Please choose the lower tube of a rover's camera mast, four a year.

Heights are from the plate on which the mast's foot stands. The foot is a socket that holds the tube from 8 up to 80 mm. At 401 mm the tube ends at a 4 mm collar. An internal plug, 43 mm deep in this tube, carries an upper tube of the same section. Foot and plug will be machined to suit your tube. The foot's four M6 screws stand on a 107 mm circle. Between their heads a rubber collar seals the socket's rim, which leaves room for tubes up to 90 mm across.

On top of the mast sit cameras and servos: 8 kg, centred 910 mm above the plate. Driving gives sideways jolts of 3 g. For a steady picture the mast should not sway below 20 Hz. Cables run outside. Expect dust, sun and the occasional knock.

Sway decides this tube, not strength. The free length from the socket's rim to the cameras is 830 mm. As a cantilever with 8 kg at its end, a 60 x 3 mm aluminium tube would sway at 16 Hz. A 90 x 3 mm tube has 3.5 times the second moment of area and reaches about 30 Hz. That leaves room for some give in the bonded joints.

The jolt is then easy to bear: 8 x 9.81 x 3 x 0.83 = 195 N m over a section modulus of 17,300 mm3 is 11 MPa. A thinner wall would do for this, but 3 mm resists dents.

I take 6061-T6 tube, sawn square to 393 mm, from 8 to 401 mm. That puts 72 mm in the foot's socket. There are no holes or threads, because adhesive holds both ends and welding would soften the tube at its most loaded place. White paint finishes it, but the glued faces stay bare: the outside up to 80 mm, and the inside from 358 mm to the top.

The part in CadQuery (millimetres):

```python
"""Lower mast, about its own axis. z points up from the ground; the plate under the mast's foot lies at z = 1053."""

import cadquery as cq

MAST_D = 90
MAST_WALL = 3
MAST_Z = (1061, 1456, 1805)
SEAM = 4

inside = MAST_D - 2 * MAST_WALL
outside = MAST_D
z0 = MAST_Z[0]
z1 = MAST_Z[1] - SEAM / 2

result = (
    cq.Workplane("XY", origin=(0, 0, z0))
    .circle(outside / 2)
    .circle(inside / 2)
    .extrude(z1 - z0)
)
```
